Design the bin that feeds a granule spreader on a small boat.

- Contents: 10 kg of granules at 0.8 kg per litre. They lie at up to 35 degrees and must all run out by themselves.
- It stands on a round flat seat 104 mm across. Measured from the seat's centre, y aft, screws of 3.5 mm go down into it at (±41, -8) and (±30, 30). They are driven from above, through the open bin.
- The way down starts as a rounded opening 64 mm across at the seat's centre.
- A lid snaps on. Its recess is 236.8 x 156.8 mm with 38.4 mm corners and 12.5 mm deep, with a groove inside for catches at the front and back.
- Sun, rain and granule dust.
- Five a year; no mould will be made.

Ten kilograms fill 12.5 litres. The bin is 282 x 288 mm and 310 mm high, and holds about 14.7 litres above its floor. That floor is a cone of 42 degrees, 7 steeper than the granules lie, and ends in a 62 mm outlet, just inside the opening below.

The outer shell is softly rounded, so a room is left between it and the cone. As the bin is sintered from PA12 powder, four 8 mm holes underneath let the loose powder out of that room. The shell is 3.5 mm thick near the seat, where the whole load passes, and thins to 2 mm higher up.

The four screws sit in 8 mm wells in the cone's foot, over 3 mm of floor; a few granules stay behind in them. That is a miss, for all must run out: once the screws are driven, the wells must be filled with silicone sealant, smoothed off to the cone's slope. It can be dug out again to reach the screws. The mouth has a 12 mm collar, 236 x 156 mm. Two tongues, 20 mm wide and 1.5 mm thick, are slit free in it and carry beads that catch the lid.

The part in CadQuery (millimetres):

```python
"""Hopper. x and y are measured from the seat's centre, y aft; z points up, and the seat lies at z = 74."""

import math
import cadquery as cq

SIDES = (1, -1)
BARB, LID_PLAY = 0.6, 0.4  # how deep a snap catches, and the room round a lid's spigot


def cos(degrees):
    return math.cos(math.radians(degrees))


def tan(degrees):
    return math.tan(math.radians(degrees))


def drill(places, d, start, end):
    """Cutters for holes at the places, from one height up to another."""
    return cq.Workplane("XY", origin=(0, 0, start)).pushPoints(places).circle(d / 2).extrude(end - start)


def even(rows):
    """Rows at even steps, on curves that pass through the given ones and never overshoot them."""
    steps = [math.hypot(b[0] - a[0], max(abs(v - u) for u, v in zip(a[1:5], b[1:5]))) for a, b in zip(rows, rows[1:])]
    rates = [[(v - u) / h for u, v in zip(a, b)] for a, b, h in zip(rows, rows[1:], steps)]
    slopes = [rates[0], *([2 * p * q / (p + q) if p * q > 0 else 0 for p, q in zip(a, b)] for a, b in zip(rates, rates[1:])), rates[-1]]
    out, count = [], 18 if len(rows) > 2 else 2
    for i in range(count):
        s, k = i * sum(steps) / (count - 1), 0
        while k < len(steps) - 1 and s > steps[k]:
            s, k = s - steps[k], k + 1
        t, h = s / steps[k], steps[k]
        out.append([(1 + 2 * t) * (1 - t) ** 2 * a + t * (1 - t) ** 2 * h * p + t * t * (3 - 2 * t) * b + t * t * (t - 1) * h * q
                    for a, b, p, q in zip(rows[k], rows[k + 1], slopes[k], slopes[k + 1])])
    return out


def tub(rows, wall=0, floor=0, roof=0):
    """A loft through rounded rectangles (z, x0, x1, y0, y1, corner radius). With a wall, or one for each row, it is the room inside that loft."""
    walls = wall if isinstance(wall, tuple) else [wall] * len(rows)
    rows, sections = even([(*row, wall) for row, wall in zip(rows, walls)]), []
    for k, (z, *sides, radius, wall) in enumerate(rows):
        below, above = rows[max(k - 1, 0)], rows[min(k + 1, len(rows) - 1)]
        insets = [wall * math.hypot(1, (b - a) / (above[0] - below[0])) for a, b in zip(below[1:5], above[1:5])]
        x0, x1, y0, y1 = (side + way * inset for side, way, inset in zip(sides, 2 * SIDES, insets))
        section = cq.Face.makePlane(y1 - y0, x1 - x0, ((x0 + x1) / 2, (y0 + y1) / 2, z))
        sections.append(section.fillet2D(radius - wall, section.Vertices()).outerWire())
    body = cq.Workplane(obj=cq.Solid.makeLoft(sections))
    if floor or roof:
        start, end = rows[0][0] + floor, rows[-1][0] - roof
        body = body.intersect(cq.Workplane("XY", origin=(0, 0, start)).rect(1000, 1000).extrude(end - start))
    return body


def bead(place, width, play):
    """A snap bead with its crest on the place's x: it leads in from +z at 27 degrees and lets go at 45."""
    proud = play + BARB
    section = [(-0.5, -proud), (0, -proud), (proud, 0), (0, 2 * proud), (-0.5, 2 * proud)]
    return cq.Workplane("XZ").polyline(section).close().extrude(width / 2, both=True).val().moved(place)


CREST = 2 * (LID_PLAY + BARB)  # from a spigot's end to its bead's crest
SEAT_Z = 74
SHELL = 3
HOPPER_SCREWS = [(s * x, y) for x, y in ((41, -8), (30, 30)) for s in SIDES]
HOPPER_ROWS = [(SEAT_Z, -56, 56, -56, 56, 40), (90, -92, 92, -78, 100, 48), (112, -128, 128, -102, 144, 50), (145, -140, 140, -116, 162, 50),
               (185, -141, 141, -114, 168, 50), (230, -140, 140, -97, 172, 50), (275, -140, 140, -78, 171, 50)]
BAND_ROWS = [(272, -138, 138, -77, 169, 48), (325, -136, 136, -56, 166, 48)]  # a sunk band runs round under the shoulder
SHOULDER_ROWS = [(322, -138, 138, -59, 168, 50), (350, -133, 133, -45, 160, 48), (372, -122, 122, -29, 141, 42)]
HOPPER_WALL, MOUTH, COLLAR_H, TONGUE_W, TONGUE_T = 2, (-118, 118, -24, 132, 38), 12, 20, 1.5
HOPPER_WALLS = (3.5, 3, 2.5, *[HOPPER_WALL] * 4)  # thicker in the bottom, which bears the load
CONE_SLOPE, CONE_D, CONE_RING = 42, (62, 420), 102  # an inner cone, steeper than granules lie
POWDER_HOLES = [(s * 66, y) for s in SIDES for y in (-36, 56)]  # empty the room under the cone


def mouth(grow, start, end):
    x0, x1, y0, y1, radius = MOUTH
    return (
        cq.Workplane("XY", origin=((x0 + x1) / 2, (y0 + y1) / 2, start))
        .rect(x1 - x0 + 2 * grow, y1 - y0 + 2 * grow)
        .extrude(end - start)
        .edges("|Z")
        .fillet(radius + grow)
    )


top, (outlet, brim), sill = SHOULDER_ROWS[-1][0], CONE_D, SEAT_Z + SHELL
ring, high = (sill + (d - outlet) / 2 * tan(CONE_SLOPE) for d in (CONE_RING, brim))
sheet = HOPPER_WALL / cos(CONE_SLOPE)
cone = (
    cq.Workplane("XZ")
    .polyline([(CONE_RING / 2, SEAT_Z), (CONE_RING / 2, ring - sheet), (brim / 2, high - sheet),
               (brim / 2, high), (outlet / 2, sill), (outlet / 2, SEAT_Z)])
    .close()
    .revolve(360, (0, 0, 0), (0, 1, 0))
)
rooms = tub(HOPPER_ROWS, HOPPER_WALLS, SHELL, HOPPER_WALL).cut(cone)

hopper = (
    tub(HOPPER_ROWS)
    .union(tub(BAND_ROWS))
    .union(tub(SHOULDER_ROWS))
    .union(mouth(0, top, top + COLLAR_H))
    .cut(rooms)
    .cut(tub(BAND_ROWS, HOPPER_WALL))
    .cut(tub(SHOULDER_ROWS, HOPPER_WALL, HOPPER_WALL, HOPPER_WALL))
    .cut(mouth(-HOPPER_WALL, top - 3, top + COLLAR_H))
)

# a tongue is thinned from inside and freed by a slit at each side
thinning = (
    cq.Workplane("XY", origin=(-(HOPPER_WALL + 1 + TONGUE_T) / 2, 0, 0.5))
    .rect(HOPPER_WALL + 1 - TONGUE_T, TONGUE_W)
    .extrude(COLLAR_H - 0.5)
)
slits = (
    cq.Workplane("XY", origin=(-HOPPER_WALL / 2, 0, 0.5))
    .pushPoints([(0, s * (TONGUE_W + 1.2) / 2) for s in SIDES])
    .rect(HOPPER_WALL + 2, 1.2)
    .extrude(COLLAR_H - 0.5)
)
gaps = thinning.union(slits).val()
for y, turned in zip(MOUTH[2:4], (-90, 90)):  # two tongues in the collar catch the lid
    tongue = cq.Location(cq.Vector(0, y, top), cq.Vector(0, 0, 1), turned)
    crest = tongue * cq.Location(cq.Vector(0, 0, COLLAR_H - CREST))
    hopper = hopper.cut(gaps.moved(tongue)).union(bead(crest, TONGUE_W, LID_PLAY))

hopper = (
    hopper
    .cut(drill([(0, 0)], outlet, SEAT_Z - 1, sill))
    .cut(drill(HOPPER_SCREWS, 8, sill, sill + 20.5))
    .cut(drill(HOPPER_SCREWS, 4, SEAT_Z - 1, sill + 0.5))
    .cut(drill(POWDER_HOLES, 8, SEAT_Z - 2.5, SEAT_Z + 26))
)

result = hopper
```
